Design the outer skin of a prosthetic thumb's long link; we make ten a year. The origin is on the link's first hinge pin, x runs to the tip, y to the back, and the second pin is at x 39.

It goes over an inner bone whose collar is 19.2 mm high and 14.6 mm wide and ends at x 14.6. From x 24 on, the second joint wears a rubber hood, 16 mm wide, already in place when the skin is fitted. It covers the back and the flanks, from y 9.6 down to y −3; below it the bone's fork is bare, 13.9 mm wide and down to y −8.55. The first joint's knuckle, 9.6 mm in radius and 16 mm wide, turns 55° inside the near end, from 10° past straight to 45° bent; the second joint turns 80° at the far end, from 25° to 105° bent. The first pin goes in after the skin is on, and its head, 4.8 mm across and 0.8 mm high, stands on the knuckle's +z flank.

A rubber grip pad, 13 × 9 × 1 mm, sits on the palm side at x 15.5. The bone carries the hinge loads. The skin passes on the grip, about 8 N at most, and should have no sharp edge that the other hand can feel.

I let the skin slide on from the wrist end, because the hood at the far end is wider than the collar. The bore has a step at x 24: 15 mm wide before it, to fit the collar with 0.2 mm a side, and 16.2 mm after it, to go over the hood. The step meets the hood's rear edge and sets the position, so gluing needs no jig.

Outside, the section stays near 22 × 19 mm over the whole length. That leaves walls of about 1.2 mm at the back and round the hood, and 1.8 mm on the flanks beside the collar. The bone backs the skin up only as far as the collar's end at x 14.6. From there to x 24 the palm wall, 1.1 mm thick under the pad, bridges the 15 mm bore. All 8 N in the middle of that strip bend it with 8 × 15 / 4 = 30 N mm, which is 16 MPa, a third of what printed PA12 bears, so the walls are enough.

Both ends are cut away on the palm side, where the neighbouring links fold in. The back runs on to x 27 and overlaps the hood by 3 mm. A flat land takes the grip pad. PA12 powder printing suits ten a year, and tumbling rounds the rims.

The part in build123d (millimetres):

```python
"""Thumb shell."""

import math
from collections import namedtuple
from build123d import *

THUMB_PROXIMAL = 39
Knuckle = namedtuple("Knuckle", "radius half edge tail rim root open shut tongue width drum boss sheave side lobe")
THUMB_KNUCKLE = Knuckle(9.6, 8, 6.5, 11, 3, 7, -12, 46, 4.5, 7, 7, 5.8, 4.5, 1, 225)
THUMB_JOINT = Knuckle(9.6, 8, 6.5, 15, 3, 7, 20, 106, 3.5, 7, 0, 0, 4, -1, 262)
PLAY = 0.3
SLIP = 0.2
BOND = 0.05
COVER_NOTCH = 5.2
COLLAR_SLIM = 0.7
THUMB_ROWS = [(0, -11, 11.2, 9.5, 3.3), (0.5, -10.9, 11, 9.3, 3), (1, -10.9, 11, 9.4, 3)]
THUMB_MOUTH = [(7, -13, 0), (2, -3, 3), (2, 13, 0)]
THUMB_END = [(-17, -13, 0), (-12, -8, 4), (-12, 13, 0)]
SIDE_PAD = [(-7.5, 4.6, 4), (-7.5, -3, 3), (-3.5, -6.2, 3), (7, -6.2, 4.5), (7, 4.6, 4.5)]
GRIP_PAD, SMALL_PAD = (13, 9, 4), (5.5, 9, 2.5)  # length, width, corner
TIP_PAD_PALM, TIP_PAD_END, TIP_PAD_WIDTH, TIP_PAD_CORNER, TIP_PAD_R, TIP_PAD_BEND = 9.5, 6, 8, 2.9, 3.5, 55
TIP_END_SEAT = Pos(0, 0, -TIP_PAD_R) * Rot(0, TIP_PAD_BEND, 0) * Pos(0, 0, TIP_PAD_R)
PROXIMAL_GRIP_DEPTH, THUMB_GRIP_AT, LAND_RIM = 10.9, 15.5, 0.4
CUT, KEEP = Mode.SUBTRACT, Mode.INTERSECT


def outline(corners, plane=Plane.XY, grow=0):
    """A face through corners (u, v, radius), grown all round."""
    points, runs = [Vector(u, v) for u, v, _ in corners], []
    hand = math.copysign(1, sum(a.cross(b).Z for a, b in zip(points, points[1:] + points[:1])))
    for k, (p, (_, _, r)) in enumerate(zip(points, corners)):
        a, b = (points[k - 1] - p).normalized(), (points[(k + 1) % len(points)] - p).normalized()
        half, inward, convex = math.radians(a.get_angle(b)) / 2, (a + b).normalized(), hand * math.copysign(1, b.cross(a).Z)
        room = 0.49 * min((points[k - 1] - p).length, (points[(k + 1) % len(points)] - p).length)
        p, r = p - inward * (convex * grow / math.sin(half)), min(r, room * math.tan(half)) + convex * grow if r else 0
        runs.append([p + a * (r / math.tan(half)), p + inward * (r / math.sin(half) - r), p + b * (r / math.tan(half))] if r > 0 else [p])
    edges = []
    for run, after in zip(runs, runs[1:] + runs[:1]):
        if len(run) > 1:
            edges.append(Edge.make_three_point_arc(*run))
        edges.append(Edge.make_line(run[-1], after[0]))
    return plane * Face(Wire(edges))


def prism(corners, plane=Plane.XY, start=-300, end=300, grow=0):
    """That outline, drawn along the plane's normal."""
    return Solid.extrude(outline(corners, plane.offset(start), grow), plane.z_dir * (end - start))


def oblong(u0, u1, v0, v1, r=0):
    return [(u0, v0, r), (u1, v0, r), (u1, v1, r), (u0, v1, r)]


def rod(a, b, d):
    way = Vector(b) - Vector(a)
    return Solid.make_cylinder(d / 2, way.length, Plane(a, z_dir=way))


def oval(u0, u1, v0, v1, fullness, count=20):
    """Points round a section: fullness 2 is an ellipse, 4 nearly square; one number, or one for each quadrant."""
    points = []
    for k in range(count):
        n = fullness[4 * k // count] if isinstance(fullness, tuple) else fullness
        c, s = math.cos(2 * math.pi * k / count), math.sin(2 * math.pi * k / count)
        r = (abs(c) ** n + abs(s) ** n) ** (-1 / n)
        points.append(((u0 + u1 + (u1 - u0) * c * r) / 2, (v0 + v1 + (v1 - v0) * s * r) / 2))
    return points


def skin(rings):
    """A smooth solid through rings of points."""
    wires = []
    for ring in rings:
        count = len(ring) // 2
        way = lambda k: ((ring[(k + 1) % len(ring)] - ring[k - 1]) * 8 - ring[(k + 2) % len(ring)] + ring[k - 2]) / 12
        wires.append(Wire([Edge.make_spline((ring + ring[:1])[k:k + count + 1], [way(k), way((k + count) % len(ring))], parameters=list(range(count + 1)), scale=False) for k in (0, count)]))
    return Solid.make_loft(wires)


def digit_skin(rows, length):
    return skin([[Vector(share * length, -y, z) for y, z in oval(-back, -palm, -half, half, n, 24)] for share, palm, back, half, n in rows])


def barrel(joint, grow, tail):
    """A knuckle: round about its pin, with a straight tail toward the wrist."""
    radius, length = joint.radius + grow, tail + 2 * joint.radius
    with BuildPart() as part:
        with BuildSketch():
            with Locations((-length / 2, 0)):
                SlotCenterToCenter(length, 2 * radius)
        extrude(amount=joint.half + grow, both=True)
        fillet(part.edges().filter_by(Plane.XY), joint.edge + grow)
        split(bisect_by=Plane.YZ.offset(-tail), keep=Keep.TOP)
    return part.part


def swept_room(joint):
    """What the knuckle before a link takes up when the joint is shut."""
    return Rot(0, 0, joint.shut) * barrel(joint, PLAY, 30)


def bore_section(joint, grow):
    return oblong(-joint.radius - grow, joint.radius + grow, -joint.half - grow, joint.half + grow, joint.edge + grow)


def collar_section(joint, grow=0):
    half = joint.half - COLLAR_SLIM + grow
    return oblong(-joint.radius - grow, joint.radius + grow, -half, half, joint.edge + grow)


def back_notch(at, notch):
    """The tongue-shaped notch through which the black cover shows on the back of a shell."""
    with BuildPart() as part:
        with BuildSketch(Plane.XZ):
            with Locations((at, 0)):
                Ellipse(*notch)
        extrude(amount=-20)
    return part.part


def pad_corners(kind):
    length, width, corner = SMALL_PAD if kind == "small" else GRIP_PAD
    return SIDE_PAD if kind == "side" else oblong(-length / 2, length / 2, -width / 2, width / 2, corner)


def pad_layer(kind, z0, z1, grow=0):
    """A pad's outline, grown all round, between two heights over its land. A tip's pad has its origin where its bend begins."""
    if kind != "tip":
        return prism(pad_corners(kind), Plane.XY, z0, z1, grow)
    half, corner = TIP_PAD_WIDTH / 2 + grow, TIP_PAD_CORNER + grow
    leg = lambda length: prism([(0, -half, 0), (length, -half, corner), (length, half, corner), (0, half, 0)], Plane.XY, z0, z1)
    with BuildPart() as part:
        revolve(outline(oblong(-half, half, z0, z1), Plane.YZ), Axis((0, 0, -TIP_PAD_R), (0, 1, 0)), TIP_PAD_BEND)
        add([leg(-TIP_PAD_PALM - grow), TIP_END_SEAT * leg(TIP_PAD_END + grow)])
    return part.part


def proximal_grip_seat(along):
    return Pos(along, -PROXIMAL_GRIP_DEPTH, 0) * Rot(90, 0, 0)


def sleeve_room(joint, length, start=-1):
    return [prism(bore_section(joint, 2 * BOND), Plane.YZ, start, length + 1)]


def stepped_room(joint, length):
    """Slides over the bone's collar until its step meets the tail of the next cover."""
    step = length - joint.tail - BOND
    return [prism(collar_section(joint, SLIP), Plane.YZ, -1, step + 0.01)] + sleeve_room(joint, length, step)


rows = THUMB_ROWS
length = THUMB_PROXIMAL
near = THUMB_KNUCKLE
mouth = THUMB_MOUTH
rooms = stepped_room(THUMB_JOINT, THUMB_PROXIMAL)
end = THUMB_END
notches = []
pads = [(proximal_grip_seat(THUMB_GRIP_AT), "grip")]
lower = 1

far_rim = [(length + u, v, r) for u, v, r in end[::-1]] if end else [(length + 2, 15, 0), (length + 2, -15, 0)]
with BuildPart() as part:
    add(digit_skin(rows, length))
    for seat, kind in pads:
        add(seat * pad_layer(kind, -3, 0, LAND_RIM))
        add(seat * pad_layer(kind, 0, 4, LAND_RIM + 1), mode=CUT)
    extrude(outline(mouth + [(far_rim[0][0], 18, 0)] + far_rim[1:]), 15, both=True, mode=KEEP)
    for room in rooms:
        add(room, mode=CUT)
    add(swept_room(near), mode=CUT)
    for at, notch in notches:
        add(back_notch(at, notch), mode=CUT)
    for at in (0, length) if end else (0,):  # lets the first pin's head in at the +z flank; the cut at the second pin lies past the skin's far end
        add(rod((at, 0, 0), (at, 0, 15 * lower), COVER_NOTCH), mode=CUT)

result = part.part
```
